This disc carries the four steel blades of a robotic mower at 3,400 rpm. Zero is its underside. Two cutting blades, 24 mm wide, lie against it on opposite sides; two clearing blades lie above the disc, a quarter turn on. Every blade is 1.5 mm thick and has holes 58 and 74 mm from the axis for M5 × 12 screws with 2.8 mm heads. The cutting blades step down from 81 mm outward. A hub with a 13.9 mm pilot and a 38 mm flange sits on top at 3 mm, fixed by three M4 screws on a 28 mm circle. A fixed shield leaves 18 mm above zero (14 mm under its screws, at 35 mm radius) and a radius of 120 mm. A cutting blade weighs 18 g, centred at 82 mm, and may hit stones. Blades are replaced by the owner several times. The surroundings are wet grass; 15,000 discs are wanted yearly.

Each cutting blade pulls outward with 0.018 × 356² × 0.082 = 187 N, shared by two screws. A moulded disc can take that, and glass-filled nylon adds toughness for stones. It is also lighter than steel, so it stops sooner.

Screws that are changed often would wear out plastic threads. Eight bosses therefore take M5 brass inserts, pressed in hot. The bosses are 9.5 mm high, the length of the inserts, and the tops of four form the seats of the clearing blades. With blade and screw head the stack reaches 13.8 mm, leaving 4 mm to the shield.

The web is only 3 mm thick. An 8 mm high rim, a ring round the hub and eight ribs stiffen it without thick sections that would sink or warp. The radius of 86 mm encloses the outer bosses, and the stepped part of the blades leads down and away from it. The underside is flat, as the cutting blades need.

The model, in build123d:

```python
"""Blade disc."""

import math
from functools import cache
from build123d import *

SIDES = (-1, 1)  # the two directions along an axis
BLADE_HOLES = (58, 74)
CUTTING_SPOTS, CLEARING_SPOTS = [(s * x, 0) for s in SIDES for x in BLADE_HOLES], [(0, s * y) for s in SIDES for y in BLADE_HOLES]
DISC_RADIUS = 86
DISC_WEB = 3
DISC_BOSS = 9.5
INSERT_D = 6  # the maker's hole for heat-set inserts M5, as long as the bosses are high; their knurl melts into its wall and isn't drawn
HUB_D = 38
HUB_PILOT_D = 13.9
HUB_CIRCLE = 28


def lean(degrees):
    return math.tan(math.radians(degrees))


def circle(count, diameter, start=0.0):
    """Places on a bolt circle."""
    turns = [math.radians(start + 360 * k / count) for k in range(count)]
    return [(diameter / 2 * math.cos(t), diameter / 2 * math.sin(t)) for t in turns]


def section(points):
    """A closed (radius, z) outline, to be revolved about z."""
    return Face(Wire.make_polygon([(r, 0, z) for r, z in points]))


def post(x, y, start, end, d, draft=0.0, plane=Plane.XY):
    """A round of diameter d at start that widens by draft toward end."""
    at = Plane(plane.from_local_coords((x, y, start)), plane.x_dir, plane.z_dir * math.copysign(1, end - start))
    length = abs(end - start)
    return Solid.make_cone(d / 2, d / 2 + length * lean(draft), length, at) if draft else Solid.make_cylinder(d / 2, length, at)


def rib(points, thickness, at=Location()):
    """A rib with the (x, z) outline, as thick as given at its first corner and drafted away from it."""
    root = points[0][1]
    way = math.copysign(1, sum(z - root for _, z in points))
    half = lambda z: thickness / 2 - way * (z - root) * lean(0.6)
    return Solid.make_loft([Wire.make_polygon([(x, s * half(z), z) for x, z in points]) for s in SIDES], ruled=True).moved(at)


@cache
def make_blade_disc():  # z = 0 on the cutting blades, which lie along x; the clearing blades lie along y on the bosses
    r, web, spots = DISC_RADIUS, DISC_WEB, (*CUTTING_SPOTS, *CLEARING_SPOTS)
    with BuildPart() as disc:
        revolve(section([(HUB_PILOT_D / 2 + 0.05, 0), (r, 0), (r - 0.2, 8), (r - 2.6, 8), (r - 2.8, web), (HUB_D / 2 + 3.4, web), (HUB_D / 2 + 3.2, 8), (HUB_D / 2 + 1.2, 8), (HUB_D / 2 + 1, web), (HUB_PILOT_D / 2 + 0.05, web)]))
        add([rib([(HUB_D / 2 + 2, web - 1), (r - 2, web - 1), (r - 2, 7), (HUB_D / 2 + 2, 7)], 2, Rot(0, 0, 22.5 + 45 * k)) for k in range(8)])
        add([post(x, y, DISC_BOSS, web - 1, 2 * INSERT_D + 0.4, 1) for x, y in spots])
        add([*(post(x, y, 0, DISC_BOSS, INSERT_D - 0.09, 0.55) for x, y in spots), *(post(x, y, 0, web, 4.4) for x, y in circle(3, HUB_CIRCLE, 30))], mode=Mode.SUBTRACT)
    return disc.part


result = make_blade_disc()
```
